Top skin of a vehicle's load deck. Datum: centre line x, nose y, floor z, in mm.
- It lies on frame members 40 wide with tops at z 397: two lengthwise at x ±245, three across at y 437, 826 and 955.
- A hatch of 3 mm sheet, 480 wide, from y 437 to 822, lies on the same members and must finish flush.
- The tower's back face is at y 412. The tower's rear corners are round, radius 25, and end at y 387 on the sides.
- Side panels (outer faces x ±360) and tail panel (outer face y 1020) stop at z 360. Separate pieces close the two rear corners.
- Load: 2,000 N of crates, 600 wide, slid on by hand from the sides or the tail.
- 100 a year; a scratched deck gets repainted.

The hatch sets the thickness: 3 mm sheet on the same members brings both tops to z 400. Most of the load goes straight down into them, so DC01 is strong enough, and it rolls without cracking.

- Sides and tail roll down through a 40 mm radius to meet the panels at z 360. Crates slide over a round edge, and 640 mm stays flat for a 600 mm crate.
- The hatch opening is 482 x 387 mm, 1 mm clear all round. Its edge lies over the members, so neither sheet hangs free there.
- The side rolls run forward to y 412 at the top and y 399 at z 360, where their ends are cut to follow the tower's round corners. That leaves a narrow seam to weld at the sheet's inner face. At the outer face it widens to 12 mm at z 360, which the weld must fill before it is ground flush.
- The rear corners are left open: a flat sheet can't roll both ways at one point.
- It is laser cut, rolled, welded into the shell and powder coated.

The part in build123d (millimetres):

```python
"""Deck cover."""

import math
from build123d import *

HALF = 360
LENGTH = 1020
TOWER = 412
DECK = 400
EDGE_R = 40
TOWER_R = 25
DECK_T = 3
HATCH_W, HATCH_FRONT, HATCH_REAR, HATCH_GAP = 480, 437, 822, 1
X = Vector(1, 0, 0)
Y = Vector(0, 1, 0)


def sin(degrees):
    return math.sin(math.radians(degrees))


def cos(degrees):
    return math.cos(math.radians(degrees))


flat, tail, knee = HALF - EDGE_R, LENGTH - EDGE_R, DECK - EDGE_R
with BuildPart() as mitre:  # the rolled edge closes on the tower's corner
    for angle in range(-10, 91, 10):
        reach = max(flat + (EDGE_R - DECK_T) * cos(angle) - (HALF - TOWER_R), 0)
        end = TOWER - TOWER_R + math.sqrt(TOWER_R**2 - reach**2) + (0.4 if reach else 0)
        with BuildSketch(Plane((flat, 0, knee), x_dir=(cos(angle), 0, sin(angle)), z_dir=(-sin(angle), 0, cos(angle)))):
            Polygon((EDGE_R - 8, TOWER - 40), (EDGE_R + 5, TOWER - 40), (EDGE_R + 5, end), (EDGE_R - 8, end), align=None)
    loft()
with BuildPart() as edge:
    with BuildSketch(Plane((flat, tail, knee), x_dir=X, z_dir=-Y)):
        Circle(EDGE_R)
        Circle(EDGE_R - DECK_T, mode=Mode.SUBTRACT)
        Rectangle(EDGE_R, EDGE_R, align=Align.MIN, mode=Mode.INTERSECT)
    extrude(amount=tail - TOWER + TOWER_R)
    add(mitre.part, mode=Mode.SUBTRACT)
    mirror(about=Plane.YZ)
with BuildPart() as cover:
    with BuildSketch(Plane.XY.offset(DECK)):
        with Locations((0, TOWER)):
            Rectangle(2 * flat, tail - TOWER, align=(Align.CENTER, Align.MIN))
        with Locations((0, (HATCH_FRONT + HATCH_REAR) / 2)):
            RectangleRounded(HATCH_W + 2 * HATCH_GAP, HATCH_REAR - HATCH_FRONT + 2 * HATCH_GAP, 4, mode=Mode.SUBTRACT)
    extrude(amount=-DECK_T)
    add(edge.part)
    with BuildSketch(Plane.YZ.shift_origin((0, tail, knee))):
        Circle(EDGE_R)
        Circle(EDGE_R - DECK_T, mode=Mode.SUBTRACT)
        Rectangle(EDGE_R, EDGE_R, align=Align.MIN, mode=Mode.INTERSECT)
    extrude(amount=flat, both=True)

result = cover.part
```
